- Connects the gate on top of a thyristor chip to a copper pad beside the chip.
- Datum: gate centre on the chip's top face, Y pointing away from the chip.
- The chip ends at Y 1.15 and the copper under it at Y 1.4. That copper lies 0.4 mm lower and carries mains voltage against the gate.
- The pad's top is also 0.4 mm lower. Free area, with Z up from the chip: X -2.4 to -0.15, Y 2.9 to 6.9.
- Another conductor on the chip begins at Y -1.55.
- Gel covers everything up to 3.1 mm above the chip.
- Gate pulses of 1 A at most; chip up to 130 °C.
- The shop has solder jigs but no clean room.
- 50,000 a year.

A fine bonded wire would want a clean room, so this is a small bridge of copper strip that stands in the jig by itself and is soldered at both ends. It spans 4.97 mm from gate to pad.

The strip is 1 mm wide and 0.3 thick, which puts 1 A at about 3 A/mm². Each foot has about 1.15 mm of flat underside for solder. The far foot is stepped 0.4 mm lower to meet the pad.

Between the feet the strip arches 1.2 mm above the chip, and so 1.6 mm above the live copper beside it. The first riser stands almost at the chip's edge. That is the closest place, and it needs a voltage test under gel.

Bends have an inside radius of 0.3 mm, one thickness. A progressive die notches and arches the strip, and tin helps it solder.

The part in CadQuery (millimetres):

```python
"""Short gate lead.

The origin is the gate's centre on the chip's top face, with Z up.
Y runs along the lead, turned 14.9 degrees from the brief's Y toward the pad.
"""

import math
import cadquery as cq

CERAMIC = (16.8, 31, 0.63)
MARGIN = 1
LAND_GAP = 1.5
GATE_GAP = 0.5
BACKING = (CERAMIC[0] - 2 * MARGIN, CERAMIC[1] - 2 * MARGIN)
CHIP_T = 0.4
CHIP_SEAT = 9.4
GATE_OFFSET = 3.3
CHIP_X, LAND_W = (BACKING[0] - CHIP_SEAT) / 2, BACKING[0] - CHIP_SEAT - LAND_GAP
CHIPS = [(-CHIP_X, -1.1), (CHIP_X, 9.8)]
GATE_PAD = ((BACKING[0] - LAND_GAP) / 2 - LAND_W - GATE_GAP, 7.2)
GATE_PAD_X = (GATE_PAD[0] + LAND_GAP) / 2
LEAD_W, LEAD_T, LEAD_R, LEAD_FOOT, LEAD_RISES = 1, 0.3, 0.3, (-0.7, 0.9), (1.2, 2.3)
GATES = [(GATE_OFFSET - CHIP_X, CHIPS[0][1] - GATE_OFFSET), (CHIP_X - GATE_OFFSET, CHIPS[1][1] - GATE_OFFSET)]
LEAD_ENDS = [(side * GATE_PAD_X, -9.2) for side in (1, -1)]


def edges_at(points):
    """A filter for the edges across the strip at these (y, z) corners."""
    return lambda e: any(math.dist((e.Center().y, e.Center().z), p) < 1e-4 for p in points)


def gate_path(chip):
    """A bridge on two flat feet, from the chip's gate to its pad on the substrate."""
    run, rise, (toe, heel) = math.dist(GATES[chip], LEAD_ENDS[chip]), LEAD_RISES[chip], LEAD_FOOT
    underside = [(toe, 0), (heel, 0), (heel, rise), (run - heel, rise), (run - heel, -CHIP_T), (run - toe, -CHIP_T)]
    return [(y, z + LEAD_T / 2) for y, z in underside]


path = gate_path(0)
width = LEAD_W
thickness = LEAD_T
radius = LEAD_R

# The two sides of the strip, half a thickness from its centre line
half = thickness / 2
sides = (0, -1, -1, 1, 1, 0)
top = [(y + s * half, z + half) for (y, z), s in zip(path, sides)]
bottom = [(y - s * half, z - half) for (y, z), s in zip(path, sides)]

inner_bends = [top[1], bottom[2], bottom[3], top[4]]
outer_bends = [bottom[1], top[2], top[3], bottom[4]]

result = (
    cq.Workplane("YZ")
    .polyline(top + bottom[::-1])
    .close()
    .extrude(width / 2, both=True)
    .edges("|X")
    .filter(edges_at(inner_bends))
    .fillet(radius)
    .edges("|X")
    .filter(edges_at(outer_bends))
    .fillet(radius + thickness)
)
```
